**Cover for the battery connection on a buoy's deck**
- Datum: deck surface, x and y from the cover's centre.
- It shuts off the live solder cups of a GX12 panel socket: 12 mm thread, 15 mm flange on the inner side. The axis is at y -25, z 24; the plug comes from -x.
- Two 1.9 mm wires leave upward.
- It also steadies an upright capacitor, 30 mm across, 50 mm high, 48 g, at (-44, 9), insulated from the deck.
- Deck screws: M3 from below at (0, ±36) and (-66, 9), standing 4.5 mm out of the deck.
- Room: x -80 to 50, y -46 to 60, 60 mm high.
- Load: the capacitor at 45 m/s², about 2 N.
- Damp air, hull up to 50 °C.
- 200 a year, no tooling money.

With no money for a mould, and a box, bosses and a round holder wanted in one piece, I print it in PA12 powder. Nylon insulates and stands the heat.

The box is 42 x 84 x 48 mm with 2 mm walls, open below. The socket goes in from underneath and out through a 12.2 mm hole, so its flange bears on the inner face. A 10 x 26 mm slot in the roof lets the wires out.

Beside the box stands a collar, 14 mm high with a 30.6 mm bore and a 2 mm floor. It grips the lowest 12 mm of the capacitor, which is glued in; for 2 N that is enough.

Three bosses take M3 heat-set inserts in holes 4 mm across and 7.5 mm deep, because the deck will be taken apart and threads in nylon wear. The third boss lies on the collar's far side, so the capacitor does not hang from the box wall.

The model, in CadQuery:

```python
"""Cable hood."""

import cadquery as cq

M3_INSERT_D = 4
M3_INSERT_HOLE = 7.5
HOOD, HOOD_WALL, HOOD_R = (42, 84, 48), 2, 5
HOOD_SLOT, HOOD_SLOT_Y = (10, 26), -9
CAPACITOR_D = 30
CAPACITOR_XY = (-44, 9)
COLLAR_H = 14
COLLAR_FOOT, COLLAR_WEB = (CAPACITOR_XY[0] - 22, CAPACITOR_XY[1]), 14
HOOD_FEET, HOOD_BOSS_D = [(0, -36), (0, 36), COLLAR_FOOT], 10
GX_Y, GX_Z, GX_HOLE_D = -25, 24, 12.2
AT_SOCKET = cq.Plane(
    origin=(HOOD_WALL - HOOD[0] / 2, GX_Y, GX_Z), xDir=(0, 1, 0), normal=(-1, 0, 0)
)  # on the wall's inner face, z outward

cavity = (
    cq.Workplane("XY")
    .rect(HOOD[0] - 2 * HOOD_WALL, HOOD[1] - 2 * HOOD_WALL)
    .extrude(HOOD[2] - HOOD_WALL)
    .edges("|Z")
    .fillet(HOOD_R - HOOD_WALL)
)
slot = (
    cq.Workplane("XY", origin=(0, HOOD_SLOT_Y, HOOD[2]))
    .slot2D(HOOD_SLOT[1], HOOD_SLOT[0], 90)
    .extrude(-HOOD_WALL)
)
feet = cq.Workplane("XY").pushPoints(HOOD_FEET).circle(HOOD_BOSS_D / 2).extrude(COLLAR_H)
collar = (
    cq.Workplane("XY", origin=(*CAPACITOR_XY, 0))
    .circle(CAPACITOR_D / 2 + 3)
    .extrude(COLLAR_H)
)
web = cq.Workplane("XY", origin=(*CAPACITOR_XY, 0)).box(
    -CAPACITOR_XY[0] - HOOD[0] / 2 + 1, COLLAR_WEB, COLLAR_H, centered=(False, True, False)
)
capacitor = (
    cq.Workplane("XY", origin=(*CAPACITOR_XY, HOOD_WALL))
    .circle(CAPACITOR_D / 2 + 0.3)
    .extrude(COLLAR_H)
)
inserts = cq.Workplane("XY").pushPoints(HOOD_FEET).circle(M3_INSERT_D / 2).extrude(M3_INSERT_HOLE)
socket = cq.Workplane(AT_SOCKET).circle(GX_HOLE_D / 2).extrude(HOOD_WALL)

hood = (
    cq.Workplane("XY")
    .rect(HOOD[0], HOOD[1])
    .extrude(HOOD[2])
    .edges("|Z")
    .fillet(HOOD_R)
    .faces(">Z")
    .edges()
    .fillet(HOOD_WALL)
    .cut(cavity)
    .cut(slot)
    .union(collar)
    .union(web)
    .union(feet)
    .cut(capacitor)
    .cut(inserts)
    .cut(socket)
)

result = hood
```
